Job: take the drive from a steel pinion and pass it to the shaft piece on which this wheel is pressed. Zero is the shoulder of that piece; above it is a seat with a straight knurl, 4.24 mm in diameter and 2.1 long, whose end runs against a bush and can float up by 0.3.

The driving pinion stands 9.6 mm away: 11 teeth, module 0.4, 20°, shift +0.4, from −0.5 to 2.1 mm. The reduction is 37:11.

On the other side, 11 mm away, stands an output shaft 6.0 mm across, with a 6.6 mm collar from 2.3 upward. Its gear lies below −0.5.

Stall torque is 0.3 N·m, in both directions, greased. Make 50,000 a year.

At 0.3 N·m the teeth carry about 41 N on a 7.4 mm radius. On a 2.0 mm wide tooth that is roughly 140 MPa at the root, so a plastic wheel is out. Free-cutting brass takes it in bending; the flanks may still bed in at full stall.

The wheel is a plain disc with 37 teeth, turned and reamed from bar and then hobbed. The profile shift is −0.45, which brings the tips to 15.2 mm across and keeps them 0.38 mm from the output shaft.

The bore is 4.2 mm for a press of 0.04 on the seat, with a lead-in at each mouth. At 2.0 mm the disc is 0.1 thinner than the seat is long. The steel end therefore stands proud and meets the bush, and the brass face stays clear.

CAD program (build123d, mm):

```python
"""Third wheel."""

from collections import namedtuple
from functools import cache
from math import acos, cos, pi, radians, sin, tan
from build123d import *

Gear = namedtuple("Gear", "module teeth shift backlash", defaults=(0.015,))
PRESSURE_ANGLE = 20
THIRD_WHEEL = Gear(0.4, 37, -0.45)


def tip_r(gear):
    return gear.module * (gear.teeth / 2 + 1 + gear.shift)


def root_r(gear):
    return tip_r(gear) - 2.25 * gear.module


LEAD_IN = 0.15
THIRD_SEAT_D = 4.2
THIRD_WHEEL_T = 2.0


def section(*points):
    """Half the section of a round piece, from (radius, height) points."""
    with BuildSketch(Plane.XZ) as half:
        with BuildLine():
            Polyline(*points, close=True)
        make_face()
    return half.sketch


@cache
def teeth(gear):
    """The outline of an involute spur gear, with a tooth on +x."""
    m, z, angle = gear.module, gear.teeth, radians(PRESSURE_ANGLE)
    tip, root, base = tip_r(gear), root_r(gear), m * z / 2 * cos(angle)
    start = max(root + m / 2, base)

    def involute(a):
        return tan(a) - a

    def half_angle(r):
        on_pitch = (pi / 2 + 2 * gear.shift * tan(angle) - gear.backlash / m) / z
        return on_pitch + involute(angle) - involute(acos(min(base / r, 1)))

    def at(r, a):
        return r * cos(a), r * sin(a)

    with BuildSketch() as outline:
        with BuildLine():
            for middle in (2 * pi * k / z for k in range(z)):
                for side in (-1, 1):
                    ThreePointArc(*[at(r, middle + side * half_angle(r)) for r in (start, (start + tip) / 2, tip)])
                ThreePointArc(*[at(tip, middle + k * half_angle(tip)) for k in (-1, 0, 1)])
                ThreePointArc(at(start, middle + half_angle(start)), at(root, middle + pi / z), at(start, middle + 2 * pi / z - half_angle(start)))
        make_face()
    return outline.sketch


def bore_section(d, z0, z1):
    """A through bore with a lead-in at each mouth."""
    r = d / 2
    return section((0, z0), (r + LEAD_IN, z0), (r, z0 + LEAD_IN), (r, z1 - LEAD_IN), (r + LEAD_IN, z1), (0, z1))


def plain_pinion(gear, length, bore):
    with BuildPart() as pinion:
        extrude(teeth(gear), amount=length)
        revolve(bore_section(bore, 0, length), Axis.Z, mode=Mode.SUBTRACT)
    return pinion.part


@cache
def make_third_wheel():
    return plain_pinion(THIRD_WHEEL, THIRD_WHEEL_T, THIRD_SEAT_D)


result = make_third_wheel()
```
